Each side of a mobile robot's base has a rocking arm with two wheels. Your part hangs under the chassis plate and carries the arm's pivot.

The pivot axis lies 56 mm below the plate's underside. Measured inward from the arm's inner face, a steel sleeve, 16 mm in diameter and 32.2 mm long, is clamped between the arm and a washer and turns with them. It runs in two bought flanged bushes, 18 mm outside and 12 mm long, with flanges 24 mm across and 1 mm thick, which press in from both ends.

The plate is 5 mm thick and has two 5.5 mm holes, 9 and 25 mm inward of the arm's face, above the axis.

The wheels push up with 220 N at rest; design for 450 N over bumps, acting 51 mm outward of the sleeve's middle. The arm rocks by 11 degrees in all. Floor dirt and cleaning water get there. Two per robot make 200 a year.

The sleeve leaves 32.2 mm for the block and two 1 mm flanges. A 30 mm wide block gives 0.2 mm of end play, so the arm rocks freely without wobbling along its axis.

That width is a stock size: the block is a 71 mm length of 30 mm square 6061 bar. Sawing, one reamed bore and two tapped holes make it, with one proviso: extruded bar of this size may be 0.3 mm over, which would take up the 0.2 mm of end play and jam the arm. So the bar is measured, and if it is over 30.0 mm, one of the two faces that take the flanges is milled until the width is 29.9 to 30.0 mm, before drilling. The alloy stands the cleaning water.

The wheels stand outboard, so they twist the pivot: 450 x 51 = 23 N m. The bushes' middles are 18 mm apart, which puts about 1,275 N on each, plus half the 450 N on the outer one. Over 16 x 12 mm that is 7.8 MPa, moderate for a slow plain bush. A narrower block would bring the bushes closer and raise it.

The 18 mm bore keeps 6 mm of metal on its thinnest sides. Two M5 threads, 13 mm deep, take screws down through the plate. Being 16 mm apart along the pivot, they resist the same twist.

The part in CadQuery (millimetres):

```python
"""Pivot block.

x runs outward from the robot's middle, with the arm's inner face at 149; z runs up from the floor, with the plate's underside at 112. The pivot axis lies at y = 0.
"""

import math
import cadquery as cq

PITCH = {2: 0.4, 2.5: 0.45, 3: 0.5, 4: 0.7, 5: 0.8, 6: 1, 8: 1.25, 10: 1.5}
CHASSIS_Z = (112, 117)
ARM_PIVOT = (66, 56)
PIVOT_BUSH = (16, 18, 12)
BLOCK_X, BLOCK_SCREWS_X = (117.9, 147.9), (124, 140)


def tapped(body, plane, spots, size, length):
    depth = length + math.ceil(3 * PITCH[size])
    return body.copyWorkplane(plane).pushPoints(spots).cboreHole(size - PITCH[size], size, length, depth)


bottom = ARM_PIVOT[1] - 15
post = cq.Workplane("XY", origin=(BLOCK_X[0], -15, bottom)).box(
    BLOCK_X[1] - BLOCK_X[0], 30, CHASSIS_Z[0] - bottom, centered=False
)
post = tapped(post, cq.Workplane("XY", origin=(0, 0, CHASSIS_Z[0])), [(x, 0) for x in BLOCK_SCREWS_X], 5, 13)
post = post.copyWorkplane(cq.Workplane("YZ", origin=(BLOCK_X[1], 0, ARM_PIVOT[1]))).hole(PIVOT_BUSH[1])

result = post
```
